A positioning stage needs a plate that closes the far end of a ball-screw module and steadies the screw. Measured across from the middle and up from the underside, the 40 × 20 mm extrusion offers two M5 threads at ±10, 10 and two 3 mm dowels, standing out 4 mm, at ±17.25, 17.25. The screw's axis is at 50; its 8 × 19 × 6 mm bearing starts level with the extrusion's end and must slide lengthwise. Right behind it, a circlip 14 mm across turns with the screw. The rail, 12 mm wide and 19 to 27 up, sticks out 5 mm. A guide block 27 mm wide, reaching 32 up, overruns by 5.7 mm if the carriage strikes the plate, with up to 680 N. A socket bracket lies on the outer face, held by M4 screws at ±11.5, 41, and either side may carry a cable clip, with its M4 screw at 24. The stage works indoors and dry; 400 plates are needed a year.

The bearing sets the thickness: 6 mm of ring, 0.5 mm of float and a 1.5 mm lip make 8 mm. Its seat is 19.015 mm, so the outer ring slides and the screw can grow without thrust. At 62 mm high, the plate keeps 2.5 mm of metal over the seat.

I mill it from 6061-T6 plate and anodise it black. A pocket 28 mm wide and 6.5 mm deep, from 18.5 to 34 up, takes the rail's end and the overrunning block, so a crash lands on the plate and not on the block's end cap. The pocket leaves 6 mm of wall at each side, enough for the M4 threads of the clips. The bracket's threads go through the full 8 mm above it. Two reamed holes find the dowels, and the M5 heads sink 5.2 mm, just below the outer face.

The part in build123d (millimetres):

```python
"""Base end plate."""

import functools
from build123d import *

AXIS = 50  # height of the screw's axis
PLATE_T = 8  # the plate's thickness
LEAD_IN = 0.5  # chamfer at the mouth of every seat
CLEAR = {3: 3.4, 4: 4.5, 5: 5.5, 6: 6.6}
COUNTERBORE = {3: 6.2, 4: 8, 5: 9.5, 6: 11}
PIN_SLIP = 3.03
BEAM_W = 40
BEAM_H = 20
SLOT_X = 10  # the M5 screws into the extrusion, from the middle
CORNER_IN = 2.75
FAR_BEARING = (8, 19, 6)
PLATE_BREAK = 1  # chamfer on the two upper corners
PLATE_SINK = 5.2  # counterbores for the screws into the extrusion
END_PLATE_H = 62
END_LIP = 16.5
FAR_SEAT, FAR_FLOAT = FAR_BEARING[1] + 0.015, 0.5  # H7: the far bearing slides, and has this room before the lip
POCKET_W, POCKET_LOW, POCKET_TOP = 28, 18.5, 34  # in the end plate, for the rail's end and the second block's end cap
POCKET_DEEP, POCKET_R = 6.5, 3.5
SOCKET_X, SOCKET_ROWS = 11.5, (41, 63)  # the socket bracket's screws: from the middle, and up; only the first height is used here
GRIP_SCREW = 24  # height of the screws of the clips that take the pull off the sockets
FOOTED = (Align.CENTER, Align.MIN)


def spot(at, way, across=None):
    """A place whose z axis points out of a face."""
    return Plane(origin=at, z_dir=way, x_dir=across).location


def seat(d, depth):
    """Cuts a round seat with its lead-in at each current location."""
    CounterSinkHole(d / 2, d / 2 + LEAD_IN, depth, 90)


END_SCREWS = [(x, BEAM_H / 2) for x in (-SLOT_X, SLOT_X)]
END_PINS = [(side * (BEAM_W / 2 - CORNER_IN), BEAM_H - CORNER_IN) for side in (-1, 1)]


@functools.cache
def make_end_plate():
    with BuildPart() as plate:
        with BuildSketch() as outline:
            Rectangle(BEAM_W, END_PLATE_H, align=FOOTED)
            chamfer(outline.vertices().group_by(Axis.Y)[-1], PLATE_BREAK)
        extrude(amount=PLATE_T)
        with BuildSketch():
            with Locations((0, POCKET_LOW)):
                RectangleRounded(POCKET_W, POCKET_TOP - POCKET_LOW, POCKET_R, align=FOOTED)
        extrude(amount=POCKET_DEEP, mode=Mode.SUBTRACT)
        with Locations(spot((0, AXIS, 0), (0, 0, -1))):
            Hole(END_LIP / 2)
            seat(FAR_SEAT, FAR_BEARING[2] + FAR_FLOAT)  # bearing 698
        with Locations(*[(x, y, PLATE_T) for x, y in END_SCREWS]):
            CounterBoreHole(CLEAR[5] / 2, COUNTERBORE[5] / 2, PLATE_SINK)
        with Locations(*[spot((x, y, 0), (0, 0, -1)) for x, y in END_PINS]):
            seat(PIN_SLIP, PLATE_T)
    return plate.part


PANEL_SCREWS = [(x, SOCKET_ROWS[0]) for x in (-SOCKET_X, SOCKET_X)]
POCKET_WALL = (BEAM_W - POCKET_W) / 2


@functools.cache
def make_base_end_plate():
    with BuildPart() as plate:
        add(make_end_plate())
        with Locations(*[(x, y, PLATE_T) for x, y in PANEL_SCREWS]):
            Hole(4 / 2)  # for the socket bracket
        with Locations(*[spot((side * BEAM_W / 2, GRIP_SCREW, PLATE_T / 2), (side, 0, 0)) for side in (-1, 1)]):
            Hole(4 / 2, POCKET_WALL)  # for the leads' clips
    return plate.part


result = make_base_end_plate()
```
